Two 6004 ball bearings (20 × 42 × 12 mm) carry a short gear shaft in an oil-filled robot wrist, and their outer rings stop against a land 46 mm long with a 36 mm bore. The inner rings, about 27 mm across their faces, are clamped along the 20 mm shaft by an M6 end screw with roughly 9 kN; this piece must carry that force between them so that the balls are not squeezed. The yearly need is 900.

Without a distance piece the end screw would push the inner rings together and load the balls sideways. A sleeve as long as the outer land, 46 mm, lets the clamping force pass from ring to ring.

The outside is 26 mm: just inside the inner rings' faces, so it cannot touch a cage or an outer ring, and 5 mm clear of the land all round. The bore is 20.1 mm, which slides over the shaft but stays nearly central. That leaves a wall of almost 3 mm. The rings' own bore corners are rounded by up to 1 mm, so their flat faces may begin only at 22 mm. From there to the sleeve's broken outer edge, at 25.4 mm, about 127 mm² touch each ring, so 9,000 / 127 gives 71 MPa, which C45 bears easily.

C45 tube is turned to length. The length and the parallelism of the ends are what matter, because any error goes straight into the bearings' play. The edges are broken by 0.3 mm, so no burr lifts a ring.

The model, in CadQuery:

```python
"""Bearing spacer."""

import cadquery as cq

B6004 = (20, 42, 12)
STUB_D = 20
GEAR_HUB = 130
COLLAR_W = 60

start = COLLAR_W + B6004[2]
end = GEAR_HUB - B6004[2]
edge = 0.3

result = (
    cq.Workplane("XY", origin=(0, 0, start))
    .circle(26 / 2)
    .circle((STUB_D + 0.1) / 2)
    .extrude(end - start)
    .edges("%CIRCLE")
    .chamfer(edge)
)
```
